This lid closes a washing robot's hull and carries its jet turret. Datum: floor under the robot's middle; x forward, y left, z up, in mm.

- Rim below: z 156 behind x −79, 132 from x −59 to 55, then 31° down to x 152. Foam between is squeezed to 2.
- M4 rim threads, with x taken on the lid's face: x −150, −98, −34, −21, 12, 44, 82 at y ±107; x −167.5 at y 0, ±34; x 149 at y ±30, ±88.
- Turret: 80 barrel at (−5, 0), four M4 on 72 x 68; 10.7 N m from the jet.
- M12 fittings: (20, −60), (−96, 70), (−92, 44). Grommets for 7 mm holes: (−45, ±86), (41, −28).
- Neighbours: side plates at y ±116; moving arms outside y ±102.5, ahead of x 106; riser at (−180, 66), 22 across up to z 160 and 28 above.
- IP66 jets; 150 a year.

The lid must follow a stepped rim closely enough for foam to seal it. We cut it from 2 mm 304 and fold it three times. The outer bends have a 13 mm radius on the face and the hollow one 4 mm. They share their centres with the rim's bends, so the foam gap stays 2 mm round the corners.

The sheet is 228 mm wide, 2 mm short of each side plate. Ahead of x 92 it narrows to 202 mm and passes the arms by 1.5 mm. Both rear corners are cut away; the left one clears the riser.

The jet's 10.7 N m over screws 68 mm apart is 157 N on a pair, which is little for M4. All holes are cut flat; the barrel's has 0.2 mm of room all round.

Stainless edges cut hands and seals. The sheet is too long for our tumbler, so the mill breaks its edges.

The model, in CadQuery:

```python
"""Deck."""

from math import atan2, cos, sin
import cadquery as cq

SIDES = (-1, 1)  # right, left
CLEAR = {2: 2.4, 2.5: 2.9, 3: 3.4, 4: 4.5, 5: 5.5, 6: 6.6}
SHEET_T = 2
DECK_BENDS = (0, 13, -4, 13, 0)  # radii on the deck's face, hollow if negative; deck, gasket and rim share their centres, so the gap stays even
HULL_REAR = -161
REAR_DECK, MID_DECK = 160, 136
DECK_LINE = [(-173, REAR_DECK), (-77, REAR_DECK), (-57, MID_DECK), (56, MID_DECK), (154, 77)]
RIM_Y, RIM_NOSE_Y, RIM_TAIL_Y, RIM_NARROWS, DECK_SCREW_Y = 114, 101, 54, 92, 107
POST_SCREW_X = (-34, -21)
DECK_SCREWS = ([(x, s * DECK_SCREW_Y) for x in (-150, -98, 12, 44, 82) for s in SIDES]
               + [(-167.5, y) for y in (-34, 0, 34)] + [(149, y) for y in (-88, -30, 30, 88)])
POST_SCREWS = [(x, s * DECK_SCREW_Y) for s in SIDES for x in POST_SCREW_X]
VENT, CABLE_GLAND, AERIAL_LEADS = (20, -60), (-96, 70), [(-45, s * 86) for s in SIDES]
PAN_X = -5
BARREL_D = 80
BASE_SCREWS = (72, 68)
TURRET_LAMP_Y, EYE_LEAD_X = -28, 46
LINE_Y = 44
BULKHEAD_X = -92


def deck_line(down):
    """The corners (x, z, radius) of the deck's line, so far under its face."""
    slopes = [atan2(b[1] - a[1], b[0] - a[0]) for a, b in zip(DECK_LINE, DECK_LINE[1:])]
    out = []
    for (x, z), r, a, b in zip(DECK_LINE, DECK_BENDS, slopes[:1] + slopes, slopes + slopes[-1:]):
        reach = down / cos((b - a) / 2)
        out.append((x + reach * sin((a + b) / 2), z - reach * cos((a + b) / 2), abs(r - down) if r else 0))
    return out


# The bent sheet
face, underside = deck_line(0), deck_line(SHEET_T)
deck = (
    cq.Workplane("XZ", origin=(0, RIM_Y, 0))
    .polyline([(x, z) for x, z, r in face + underside[::-1]])
    .close()
    .extrude(2 * RIM_Y)
)
for x, z, r in face[1:-1] + underside[1:-1]:
    deck = deck.edges(cq.selectors.NearestToPointSelector((x, 0, z))).fillet(r)

# The sloping nose: x runs down the slope from the last bend
(bend_x, bend_z), (nose_x, nose_z) = DECK_LINE[-2:]
run, rise = nose_x - bend_x, nose_z - bend_z
slope = atan2(rise, run)
nose_plane = cq.Plane(origin=(bend_x, 0, bend_z), xDir=(run, 0, rise), normal=(-rise, 0, run))
nose = cq.Workplane(nose_plane).workplane(offset=-10)

# Narrower tail and nose
tail_notches = (
    cq.Workplane("XY")
    .pushPoints([(HULL_REAR - 15, s * (RIM_TAIL_Y + 130) / 2) for s in SIDES])
    .rect(30, 130 - RIM_TAIL_Y)
    .extrude(170)
    .edges("|Z")
    .fillet(3)
)
nose_notches = (
    nose.pushPoints([((RIM_NARROWS - bend_x) / cos(slope) + 50, s * (RIM_NOSE_Y + 130) / 2) for s in SIDES])
    .rect(100, 130 - RIM_NOSE_Y)
    .extrude(12)
    .edges(cq.selectors.ParallelDirSelector(nose_plane.zDir))
    .fillet(3)
)
deck = deck.cut(tail_notches).cut(nose_notches)

# Screw holes on the slope, square to it
nose_screws = [((x - bend_x) / cos(slope), y) for x, y in DECK_SCREWS if x > bend_x]
deck = deck.cut(nose.pushPoints(nose_screws).circle(CLEAR[4] / 2).extrude(12))

# Upright holes
level_screws = [(x, y) for x, y in DECK_SCREWS + POST_SCREWS if x < bend_x]
base_screws = [(PAN_X + a * BASE_SCREWS[0] / 2, b * BASE_SCREWS[1] / 2) for a in SIDES for b in SIDES]
cuts = [
    (BARREL_D + 0.4, [(PAN_X, 0)]),
    (12.2, [VENT, CABLE_GLAND, (BULKHEAD_X, LINE_Y)]),
    (7, AERIAL_LEADS + [(PAN_X + EYE_LEAD_X, TURRET_LAMP_Y)]),
    (CLEAR[4], level_screws + base_screws),
]
for d, spots in cuts:
    deck = deck.cut(cq.Workplane("XY").pushPoints(spots).circle(d / 2).extrude(170))

result = deck
```
